This plate closes one long side of a rail robot's body and carries its service panel. Datum: belly underside at mid-length; x ahead, z up; mm.

- It stands inside a folded 2 mm shell, bent to an inner radius of 2, with outer corners at (±260, 0), (±278, 22), (±278, 122), (±268, 132). The shell's lips end at x ±258; a frame lies on z 132.
- Partitions 3 thick meet it from x 88 to 91 and −158 to −155.
- Belt drive access: x −145 to 77, z 22 to 115. Door screws M3 at x −139, −34, 71; z 15, 122.
- An electronics drawer, 89 wide with its floor at z 44 and its load up to 106, leaves at x −206. Door screws M3 at x −245.5, −166.5; z 34, 122.
- Battery tray screws M4 at x 114 and 224, z 36.
- At z 88: snap-in switch 28.3 high × 21.8 at x 109, fuse holder 12 at 134, socket 16 at 156.
- A run-in sends 650 N along it, at z 95. Wet dust. 150 a year.

Everything asked for lies in one plane, so this is a flat laser-cut plate of 3 mm 5052 aluminium, which welds to the folded shell.

The outline follows the shell's inner face. Its corners have a radius of 3, so they clear the shell's bends. Between the lips a tongue 516 long rises to z 132 and meets the frame.

The drawer's doorway is 91 wide, 1 mm more than the drawer on each side, and runs from z 41 to 115. Between it and the belt doorway stands a land of 15.5 mm, which takes the partition at x −158. Above both doorways a strip 17 high remains, or 12.8 at a screw's hole. The run-in comes at z 95 and is shared with the strip below the belt doorway; their middles lie at z 123.5 and 12. The upper one takes 650 × 83/111.5 = 484 N and sees 484/(12.8 × 3) = 13 N/mm². As a strut 222 long with fixed ends, and as thin all along as at the hole (12.8 × 3³/12 = 28.8 mm⁴), it would buckle at 4π² × 70 000 × 28.8/222² = 1600 N, even without the frame on its edge.

The door screws get 4.2 mm holes for M3 clinch nuts, so doors can be opened often without wearing a thread in aluminium. The switch has a plain rectangular window; fuse holder and socket have round holes with 0.2 to 0.3 mm of play.

CAD program (FreeCAD, mm):

```python
"""Near wall. X is the height over the belly, Y runs back along the rail (the brief's -x) and Z points outward from the inner face."""

import FreeCAD as App
import Part
from FreeCAD import Vector

CLEAR = {2: 2.4, 3: 3.4, 4: 4.5, 5: 5.5, 6: 6.6, 8: 9}  # clearance holes, ISO 273
TUB_X = 278
TUB_H = 132
TUB_T = 2
TUB_BEVEL, TUB_BEVEL_H, TUB_BROW, TUB_LIP_X = 18, 22, 10, 258
WALL_T = 3
SWITCH_X, FUSE_X, SOCKET_X, SERVICE_Z = 109, 134, 156, 88  # on the near wall
TRAY_SCREW_RISE = 11
BATTERY_AT = (169, 10)
BATTERY_TRAY_L = 149
BATTERY_TRAY_Z = 25
RACK_X, RACK_L, RACK_Z = -206, 89, 46
TRAY_SCREWS = {"battery": [(BATTERY_AT[0] + a * 55, BATTERY_TRAY_Z + TRAY_SCREW_RISE) for a in (-1, 1)]}
DOORWAYS = {"belt": (-34, 222, 22), "servo": (15, 122, 22), "battery": (BATTERY_AT[0], BATTERY_TRAY_L + 2, BATTERY_TRAY_Z - 5), "rack": (RACK_X, RACK_L + 2, RACK_Z - 5)}  # middle, length, sill
DOOR_SIDES = [("belt", -1), ("rack", -1), ("rack", 1), ("battery", 1), ("servo", 1)]
DOORWAY_TOP = 115
DOORWAY_R = 2
DOOR_LAP = (7, 13)
DOOR_EDGE = 6
Z = Vector(0, 0, 1)
SIDES = (-1, 1)


def other_face(line, t):
    """The corners of a folded sheet's second face, which lies t to the left of the line."""
    ways = [(Vector(*b) - Vector(*a)).normalize() for a, b in zip(line, line[1:])]
    left = [Z.cross(w) for w in ways]
    return [tuple(Vector(*p) + (a + b) * (t / (1 + a.dot(b))))[:2] for p, a, b in zip(line, left[:1] + left, left + left[-1:])]


TUB_LINE = [(s * x, z) for s in SIDES for x, z in [(TUB_X - TUB_BEVEL, 0), (TUB_X, TUB_BEVEL_H), (TUB_X, TUB_H - TUB_BROW), (TUB_X - TUB_BROW, TUB_H), (TUB_LIP_X, TUB_H)][::s]]
CLINCH_HOLE = {3: 4.2, 4: 5.4, 5: 6.4}


def doorway(name):
    """The doorway's middle along and up, its opening and its screws."""
    x, length, sill = DOORWAYS[name]
    opening = (length, DOORWAY_TOP - sill)
    size = [inside + 2 * lap for inside, lap in zip(opening, DOOR_LAP)]
    screws = [(a * (length / 2 - DOOR_EDGE), b * (size[1] / 2 - DOOR_EDGE)) for a in (SIDES if name in ("rack", "servo") else (-1, 0, 1)) for b in SIDES]
    return x, (DOORWAY_TOP + sill) / 2, opening, screws


def round_corners(plate, radius):
    """The plate with its upright edges rounded."""
    return plate.makeFillet(radius, [e for e in plate.Edges if e.BoundBox.ZLength > WALL_T / 2])


def block(x, y, length, width):
    """A block as thick as the wall, centred on x, y."""
    return Part.makeBox(length, width, WALL_T, Vector(x - length / 2, y - width / 2, 0))


def pin(x, y, d):
    return Part.makeCylinder(d / 2, WALL_T, Vector(x, y, 0))


side = -1

corners = [Vector(z, x, 0) for x, z in other_face(TUB_LINE, TUB_T)[-2:0:-1]]
outline = Part.Face(Part.makePolygon(corners + corners[:1]))
wall = round_corners(outline.extrude(Vector(0, 0, WALL_T)), 3)
wall = wall.fuse(block(TUB_H - TUB_T, 0, 2 * TUB_T, 2 * TUB_LIP_X)).removeSplitter()

holes = []
for door_x, door_z, (length, height), screws in [doorway(name) for name, s in DOOR_SIDES if s == side]:
    holes.append(round_corners(block(door_z, side * door_x, height, length), DOORWAY_R))
    holes += [pin(door_z + z, side * door_x + y, CLINCH_HOLE[3]) for y, z in screws]
holes += [pin(z, -x, CLEAR[4]) for x, z in TRAY_SCREWS["battery"]]
holes.append(block(SERVICE_Z, -SWITCH_X, 28.5, 22))
for x, d in ((FUSE_X, 12.3), (SOCKET_X, 16.2)):
    holes.append(pin(SERVICE_Z, -x, d))

result = wall.cut(holes)
Part.show(result)
```
